Housing for one wheel's motor and gears in a toy robot; 200,000 a year. It keeps grease in and lets motor heat out. Places are (across, up) from the axle's axis; depth runs outward from the cover's joint plane.

- Axle: 9.8 mm journal; the flange's back at depth 16.45. Its gear is 20.6 mm across.
- Three 2 mm pins, ending at depth 21: (0, 17), (10.1, 20), (9.2, 9.5). Their gears, 17 mm across, end at 7.85, 10.8 and 16.2.
- Motor: axis upright in the joint plane, from 30 to 55 up; 20 mm can, flats 15 mm apart, 6 mm nose, 10 mm tail boss. Its pinion, 6.25 mm across, lies from 23.2 to 27.7 up.
- Cover: 4 mm sockets, 1.2 deep, for 2.3 mm screws: (−13, 6.8), (14.3, 32.5), (−14.3, 41).
- Body: screw bosses at depth 18: (−13.2, 16.5), (14.5, 41); thrust ring, 10.7 to 13.2 mm across, at 20.5.

The axle can pull outward with 90 N.

The joint plane runs through the motor's axis, so the motor's seats are half bores that draw straight out of the mould. The piece is ABS with 1.4 mm walls.

Each pin is pressed into a straight seat of 1.97 mm, 3 mm long. From there the bore widens toward the gear, which lets the core pin draw. Bosses inside end just short of the gears: 0.05 mm at the first, whose crown must mesh closely with the motor's pinion, and 0.15 mm at the others. The cover leaves another 0.15 mm at the gears' other ends, so the end play is 0.2 mm at the first and 0.3 mm at the others.

Two ribs pinch the motor by its flat, and a 12 × 10 mm vent beside it lets out heat. Three spigots locate the cover.

The axle's boss is 12.8 mm across and stops 0.1 mm short of the body's ring. The 90 N pull lands there on about 40 mm², or 2.3 MPa, so the two body screws don't carry it alone.

The part in build123d (millimetres):

```python
"""Gear case. x runs outward along the axle, with the joint plane at x = 13; y is across and z up from the axle's axis."""

import math
from build123d import *

PILOT = 1.9
SCREW_HOLE = 2.6
WELL_D = 4.9
TUBE_D = 7.3
SEAT = 1.6
SPIGOT = 1.2
LEAD_IN = 0.5
MODULE = 0.5
OUTPUT_MODULE = 0.6
SHIFT = 0.3
ADDENDUM = 0.95
PINION_TEETH = 10
WHEEL_TEETH = 32
THIRD_TEETH = 11
OUTPUT_TEETH = 33
IDLER_CENTRES = MODULE * (PINION_TEETH + WHEEL_TEETH) / 2
OUTPUT_CENTRES = OUTPUT_MODULE * (THIRD_TEETH + OUTPUT_TEETH) / 2
CROWN_AT = Vector(0, 17)
THIRD_AT = Vector(0, OUTPUT_CENTRES).rotate(Axis.Z, -44)
SECOND_AT = CROWN_AT + (THIRD_AT - CROWN_AT).normalized().rotate(Axis.Z, math.degrees(math.acos((THIRD_AT - CROWN_AT).length / 2 / IDLER_CENTRES))) * IDLER_CENTRES
CASE_WALL = 1.4
MOTOR_X = 13
CASE_X = 31
TIP_ROOM = 0.55
CROWN_ROOT = 3.25
CROWN_DISC = 1.2
CROWN_PINION = 3.4
CROWN_HUB = 2
CROWN_PLAY = 0.05
GEAR_HUB = 4
GEAR_FACE = 2.5
PINION_FACE = 3.4
THIRD_FACE = 5.8
END_PLAY = 0.15
SECOND_X = 17.9
THIRD_X = 20.9
PIN_D, PIN_L, PIN_X, PIN_BOSS_D, PIN_GRIP = 2, 26, 8, 4.4, 3  # ISO 2338
PIN_TIGHT = 0.03
SHAFT_D = 9.8
JOURNAL_PLAY = 0.15
CASE_NOSE_D, CASE_NOSE_X = SHAFT_D + 3, CASE_X + 2.4  # the boss round the main journal
MOTOR_Z, MOTOR_L, MOTOR_D, MOTOR_FLATS, MOTOR_NOSE, MOTOR_TAIL = CROWN_AT.Y + 13, 25, 20, 15, 6, 10  # size 130
MOTOR_NECK = 5
MOTOR_PINCH, MOTOR_RIB_ZS = 0.03, (MOTOR_Z + 2.5, MOTOR_Z + 17)  # ribs in case and cover clamp the can by its flats
MOTOR_VENT = (0, MOTOR_Z + 9.75, 12, 10)
CASE_SCREWS, CASE_EAR, CASE_SPIGOT_D = [(-13, 6.8), (14.3, 32.5), (-14.3, 41)], 6.2, 4
CASE_MOUNTS = [(-13.2, 16.5), (14.5, 41)]
SIDE = Plane.YZ
PLAN = Plane.XY


def slope(degrees):
    return math.tan(math.radians(degrees))


def outset(points, by):
    """The polygon with every side moved outward."""
    turn = math.copysign(1, sum(a[0] * b[1] - a[1] * b[0] for a, b in zip(points, points[1:] + points[:1])))
    normals = [Vector(b[1] - a[1], a[0] - b[0]).normalized() * turn for a, b in zip(points, points[1:] + points[:1])]
    return [tuple(Vector(p) + (m + n) * (by / (1 + m.dot(n))))[:2] for p, m, n in zip(points, normals[-1:] + normals, normals)]


def oblong(u, v, width, height):
    return [(u - width / 2, v - height / 2), (u + width / 2, v - height / 2), (u + width / 2, v + height / 2), (u - width / 2, v + height / 2)]


def prism(plane, points, start, end, draft=0, radius=0, grow=0):
    """The outline, true to size at start, drawn to end along the plane's normal and narrowing by the draft."""
    def ring(at, by):
        with BuildLine(plane.offset(at)) as line:
            if radius:
                FilletPolyline(*outset(points, by), radius=radius, close=True)
            else:
                Polyline(*outset(points, by), close=True)
        return line.wire()
    if not draft:
        return Solid.extrude(Face(ring(start, grow)), plane.z_dir * (end - start))
    return Solid.make_loft([ring(start, grow), ring(end, grow - abs(end - start) * slope(draft))], ruled=True)


def peg(plane, at, d, start, end, draft=0.5):
    """A round boss or core pin, d across at start and narrowing toward end."""
    way = plane.z_dir * math.copysign(1, end - start)
    base, length = Plane(plane.from_local_coords((*at, start)), x_dir=plane.x_dir, z_dir=way), abs(end - start)
    return Solid.make_cone(d / 2, d / 2 - length * slope(draft), length, base) if draft else Solid.make_cylinder(d / 2, length, base)


def pilot_hole(plane, at, start, end):
    """For a thread-forming screw that enters at start."""
    way = math.copysign(1, end - start)
    return peg(plane, at, PILOT, start, end, 0.55) + peg(plane, at, PILOT + 1.4, start - way * 0.4, start + way * 0.35, 45)


def seat(plane, at, d, start, end, draft=0, lead=LEAD_IN):
    """A bore with a lead-in at start."""
    way = math.copysign(1, end - start)
    return peg(plane, at, d, start, end, draft) + peg(plane, at, d + 2 * lead + 0.2, start - way * 0.1, start + way * (lead + 0.1), 45)


PINS = [(CROWN_AT, MOTOR_X - CROWN_HUB - END_PLAY, MOTOR_X + CROWN_ROOT + CROWN_DISC + CROWN_PINION + CROWN_PLAY),
        *((at, x - GEAR_HUB - END_PLAY, x + GEAR_FACE + face + END_PLAY) for at, x, face in ((SECOND_AT, SECOND_X, PINION_FACE), (THIRD_AT, THIRD_X, THIRD_FACE)))]


def gear_room(end, grow=0):
    """From the joint plane to end: the room for the gears, and the motor's cradle. With grow: the wall round them."""
    way = math.copysign(1, end - MOTOR_X)
    gears = [((0, 0), OUTPUT_TEETH, OUTPUT_MODULE), *(((at.X, at.Y), WHEEL_TEETH, MODULE) for at, *_ in PINS)]
    rooms = [peg(SIDE, at, module * (teeth + 2 * (ADDENDUM - SHIFT)) + 2 * (TIP_ROOM + grow), MOTOR_X, end, 0.8) for at, teeth, module in gears]
    cradle = oblong(0, MOTOR_Z + MOTOR_L / 2, MOTOR_D + 0.2, MOTOR_L + 0.3)
    deep = MOTOR_X + way * (MOTOR_FLATS / 2 + 0.3 + grow)
    if grow:
        rooms.append(prism(SIDE, oblong(0, MOTOR_Z - 3, 2 * MOTOR_NECK, 8), MOTOR_X, MOTOR_X + way * MOTOR_NECK, 0.6))
    return rooms + [prism(SIDE, cradle, MOTOR_X, deep, 0.6, grow * 0.7, grow)]


def motor_seats():
    """Half bores for the pinion and the motor's two end bosses. The close one at the nose sets the crown's mesh."""
    return [peg(PLAN, (MOTOR_X, 0), 7, CROWN_AT.Y + 5, MOTOR_Z - 1.7, 0), peg(PLAN, (MOTOR_X, 0), MOTOR_NOSE + 0.02, MOTOR_Z - 2, MOTOR_Z + 1, 0),
            peg(PLAN, (MOTOR_X, 0), MOTOR_TAIL + 0.2, MOTOR_Z + MOTOR_L - 1, MOTOR_Z + MOTOR_L + 3, 0)]


def motor_ribs(way):
    face = MOTOR_X + way * (MOTOR_FLATS / 2 - MOTOR_PINCH)
    return [prism(SIDE, oblong(0, z, 10, 1), face, face + way, -10) for z in MOTOR_RIB_ZS]


def motor_window(opening, way):
    """It lets the motor's heat, or its leads, out of the cradle."""
    face = MOTOR_X + way * MOTOR_FLATS / 2
    return prism(SIDE, oblong(*opening), face, face + way * (CASE_WALL + 1), radius=1)


def pin_seat(at, d, mouth, floor, lead):
    """Straight where it holds the pin's end, and drafted from there to its mouth."""
    land = floor + math.copysign(min(PIN_GRIP, abs(mouth - floor) - lead - 0.2), mouth - floor)
    return [peg(SIDE, at, d, land, floor, 0), seat(SIDE, at, d + 2 * abs(mouth - land) * slope(0.55), mouth, land, 0.55, lead)]


def ear(at, width, reach, start, end):
    """A lug on the case's side, with a rounded end."""
    y, z = at
    root = math.copysign(abs(y) - reach, y)
    tip = y + math.copysign(width / 2, y)
    corners = [(root, z - width / 2), (tip, z - width / 2), (tip, z + width / 2), (root, z + width / 2)]
    return prism(SIDE, corners, start, end, 0.6, [0, width / 2 - 0.4, width / 2 - 0.4, 0])


floor = CASE_X - CASE_WALL
with BuildPart() as case:
    add(gear_room(CASE_X, CASE_WALL))
    add([ear(at, CASE_EAR, 6, MOTOR_X, MOTOR_X + 6.5) for at in CASE_SCREWS] + [ear(at, TUBE_D + 0.5, 5.2, MOTOR_X, CASE_X) for at in CASE_MOUNTS])
    add(gear_room(floor) + motor_seats() + [motor_window(MOTOR_VENT, 1)], mode=Mode.SUBTRACT)
    add(motor_ribs(1) + [peg(SIDE, at, CASE_SPIGOT_D, MOTOR_X, MOTOR_X - SPIGOT, 5) for at in CASE_SCREWS])
    add([peg(SIDE, (at.X, at.Y), PIN_BOSS_D, end, floor + 0.1, -0.6) for at, _, end in PINS])
    add([peg(SIDE, (at.X, at.Y), PIN_BOSS_D, CASE_X, PIN_X + PIN_L + 1.2) for at, *_ in PINS] + [peg(SIDE, (0, 0), CASE_NOSE_D, CASE_X, CASE_NOSE_X)])
    add(seat(SIDE, (0, 0), SHAFT_D + JOURNAL_PLAY, floor, CASE_X + 3, 0.55), mode=Mode.SUBTRACT)
    add([hole for at, _, end in PINS for hole in pin_seat((at.X, at.Y), PIN_D - PIN_TIGHT, end, PIN_X + PIN_L, 0.3)], mode=Mode.SUBTRACT)
    add([pilot_hole(SIDE, at, MOTOR_X - SPIGOT, MOTOR_X + 7) for at in CASE_SCREWS], mode=Mode.SUBTRACT)
    add([hole for at in CASE_MOUNTS for hole in (peg(SIDE, at, WELL_D - 0.1, CASE_X - SEAT, MOTOR_X, -0.6), peg(SIDE, at, SCREW_HOLE, floor - 1, CASE_X, 0))], mode=Mode.SUBTRACT)

result = case.part
```
